Two drives with push rods tilt each ankle of a humanoid, and two more tilt its waist. This part turns a drive's rotation into the rod's stroke.

Datum: centre of the drive's output face, z outward.

- Output: a 34 mm flange that stands 1.5 mm out of a fixed housing. It has six M3 screws on a 22 mm circle, at 30°, 90° and 150° to each side of the arm, and two 3 mm dowels on the same circle, 120° to each side of the arm, standing out 2.5 mm.
- Rod: its ball's centre runs on a 23 mm radius at z = 16. The ball has a 6 mm bore and a seat face 5.5 mm from its centre. It is held by a shoulder screw, 6 mm with an M5 thread. The shoulder stands 2 mm out of the ball's seat face, and the thread is 9.5 mm long.
- Torque 25 N m; rod force up to 2 kN, in any direction across the axis, reversing.
- Another rod passes close over the output screws, so their heads must lie low.
- 24,000 a year.

The rod pulls 16 mm out from the output face, so it bends the arm as well as turning it. Where the arm leaves the hub the section is about 17 × 7 mm. If the whole force acts along the arm, the bending stress is 2 kN × 13.5 mm / 139 mm³ = 194 MPa, reversing. Cast aluminium yields at about 200 and lasts only at less than half of that when the load reverses, so the crank is 42CrMo4. Investment casting forms hub, arm and boss together, and only the fits are machined.

The hub is recessed by 1 mm over the flange, which centres it and leaves 0.5 mm to the housing. Its floor is 4 mm thick. The screw heads are sunk 2 mm into it and stand only 1 mm proud, for the passing rod.

A 14 mm boss rises to z = 10.5 and carries the ball's seat. The screw's shoulder enters a 6 mm socket, 2.5 mm deep, so that the shoulder takes the shear and not the M5 thread behind it.

CAD program (CadQuery, mm):

```python
"""Crank. The origin is the centre of the drive's output face, but Z runs into the drive, against the brief's z; the arm points along +X."""

import cadquery as cq

PILOT_DEPTH = 1  # an output flange sits this deep in its link
FLANGE_GRIP = 4  # the hub's floor; the screw heads are sunk into it
SCREW_CLEAR, SCREW_HEAD = 3.4, 5.5
DOWEL_PLAY = 0.02
FLANGE = 34
BOLTS, BOLT_CIRCLE = 6, 22
DOWEL, DOWEL_ANGLE = 3, 120  # diameter, angle from +X to each side
CRANK_GRIP = 2
CRANK_RADIUS, CRANK_THICK, CRANK_ARM, CRANK_BOSS = 23, 10.5, (16, 6), 14  # the arm's width, and its height over the output face
BALL_SCREW_D, BALL_SCREW_THREAD = 6, 5
CRANK_SOCKET = 2.5


def crank_casting():
    top = cq.Workplane("XY", origin=(0, 0, PILOT_DEPTH))
    height = PILOT_DEPTH + CRANK_ARM[1]
    hub = top.circle(FLANGE / 2 + 2).extrude(-height)
    arm = (
        top.center(CRANK_RADIUS / 2, 0)
        .slot2D(CRANK_RADIUS + CRANK_ARM[0], CRANK_ARM[0])
        .extrude(-height)
    )
    # the hub is thinner behind the arm
    step = cq.Workplane("XY", origin=(-CRANK_RADIUS, 0, -CRANK_ARM[1])).box(
        CRANK_RADIUS + BOLT_CIRCLE / 4,
        2 * CRANK_RADIUS,
        CRANK_ARM[1] - FLANGE_GRIP,
        centered=(False, True, False),
    )
    boss = (
        cq.Workplane("XY", origin=(CRANK_RADIUS, 0, 0))
        .circle(CRANK_BOSS / 2)
        .extrude(-CRANK_THICK)
    )
    bore = cq.Workplane("XY").circle(12 / 2).extrude(10, both=True)
    head_pockets = (
        cq.Workplane("XY", origin=(0, 0, -CRANK_GRIP))
        .polarArray(BOLT_CIRCLE / 2, 180 / BOLTS, 360, BOLTS)
        .circle((SCREW_HEAD + 1) / 2)
        .extrude(-60)
    )
    return hub.union(arm).cut(step).union(boss).cut(bore).cut(head_pockets)


def flange_seat(link):
    """The pilot recess, dowel holes and screw holes of a link that bolts to an output flange."""
    face = cq.Workplane("XY")
    recess = face.circle(FLANGE / 2).extrude(PILOT_DEPTH)
    dowels = (
        face.polarArray(BOLT_CIRCLE / 2, DOWEL_ANGLE, 360 - 2 * DOWEL_ANGLE, 2)
        .circle((DOWEL + DOWEL_PLAY) / 2)
        .extrude(-FLANGE_GRIP - 0.2)
    )
    screws = (
        face.polarArray(BOLT_CIRCLE / 2, 180 / BOLTS, 360, BOLTS)
        .circle(SCREW_CLEAR / 2)
        .extrude(-FLANGE_GRIP - 0.2)
    )
    return link.cut(recess).cut(dowels).cut(screws)


def ball_screw_seat(link):
    seat = cq.Workplane("XY", origin=(CRANK_RADIUS, 0, -CRANK_THICK))
    socket = seat.circle(BALL_SCREW_D / 2).extrude(CRANK_SOCKET)
    thread = seat.circle(BALL_SCREW_THREAD / 2).extrude(CRANK_THICK + PILOT_DEPTH + 1)
    return link.cut(socket).cut(thread)


blank = crank_casting()

result = ball_screw_seat(flange_seat(blank))
```
